- Lower rim of a V-belt guard on a conveyor's right side. It keeps hands out of the belts from below.
- Datum: tail end of the boom's chord, at its underside; y runs up the boom, z square to it.
- Guard face: 1.5 mm sheet. Its lower edge runs straight from (776, −28) to a corner at (1728, −215), then up the small end to (1803, −122).
- Rolled nose: 1.5 mm thick, ends at (776, −28), heading 38° downward.
- Upper rim strip: comes round the top corner and meets this part on the small end.
- Depth: 63.5 mm, from the face's inner side to the guard's open edge.
- Two support tabs sit underneath. The whole guard weighs about 5 kg.
- Outdoors, with dust, light rain and knocks.
- 300 needed yearly.

One strip can close the whole underside if it also turns the lower corner, so this is a 1.5 mm DC01 strip, laser-cut and folded once. DC01 folds readily to the 1.5 mm inside radius, and matching the face's thickness suits the welds. No press tool is needed for 300 a year.

The long leg is 969 mm and the short one 60 mm, with a 62° turn between them. The short leg ends halfway up the small end. The seam with the upper strip therefore lies on a flat, and both corners are folds, not welds.

At the nose the rim changes direction by 27°. If both strips ran to the corner on the outside, their inner edges would collide. The skirt therefore stops 0.8 mm short: 1.5 × sin 27° = 0.7 mm for the sheet, and 0.1 mm as root gap. The small-end seam has the same 0.1 mm gap.

The strip has no holes, as its tabs are welded on.

CAD program (OpenSCAD, mm):

```openscad
// Right guard skirt. x and y are the boom's y and z, from its datum; z runs from the guard's open edge to its face.

$fn = 96;

GUARD_T = 1.5;
GUARD_DEPTH = 65;
SEAM_GAP = 0.1;  // root gap of the welds in the guard's rim
RIGHT_GUARD = [[882, 108], 172, [66, 154, 171, 232], [1728, -215], [1803, -122]];

guard = RIGHT_GUARD;
upper = false;

function heading(start, end) = atan2(end[1] - start[1], end[0] - start[0]);

function polar(centre, radius, angle) = centre + radius * [cos(angle), sin(angle)];

// Lower end of the nose, lower and upper corner of the small end, upper end of the nose.
function guard_corners(guard) = [
    polar(guard[0], guard[1], guard[2][3]),
    guard[3],
    guard[4],
    polar(guard[0], guard[1], guard[2][0])
];

// A strip stops so far short of the nose, on the outside, where the two meet at that angle.
function seam_room(kink) = SEAM_GAP + GUARD_T * max(sin(kink), 0);

// Start, corner and end of a strip's outside, counter-clockwise; the two strips meet in the middle of the small end.
function strip_line(guard, upper) =
    let (
        corners = guard_corners(guard),
        first = corners[0],
        lower = corners[1],
        top = corners[2],
        last = corners[3],
        half = (norm(top - lower) - SEAM_GAP) / 2,
        rise = heading(lower, top)
    )
    upper
        ? [polar(top, -half, rise),
           top,
           polar(last, -seam_room(guard[2][0] + 90 - heading(top, last)), heading(top, last))]
        : [polar(first, seam_room(heading(first, lower) - guard[2][3] - 90), heading(first, lower)),
           lower,
           polar(lower, half, rise)];

function arc(centre, radius, from, to) =
    let (steps = ceil($fn * abs(to - from) / 360))
    [for (i = [0 : steps]) polar(centre, radius, from + (to - from) * i / steps)];

// Sheet of GUARD_T to the left of a line with one corner, which is rounded to the radius on the outside.
module bent_sheet(line, radius) {
    a = heading(line[0], line[1]);
    b = heading(line[1], line[2]);
    centre = polar(polar(line[1], -radius * tan((b - a) / 2), a), radius, a + 90);

    polygon(concat(
        [line[0]],
        arc(centre, radius, a - 90, b - 90),
        [line[2], polar(line[2], GUARD_T, b + 90)],
        arc(centre, radius - GUARD_T, b - 90, a - 90),
        [polar(line[0], GUARD_T, a + 90)]
    ));
}

module strip() {
    linear_extrude(height = GUARD_DEPTH - GUARD_T)
        bent_sheet(strip_line(guard, upper), radius = 2 * GUARD_T);
}

strip();
```
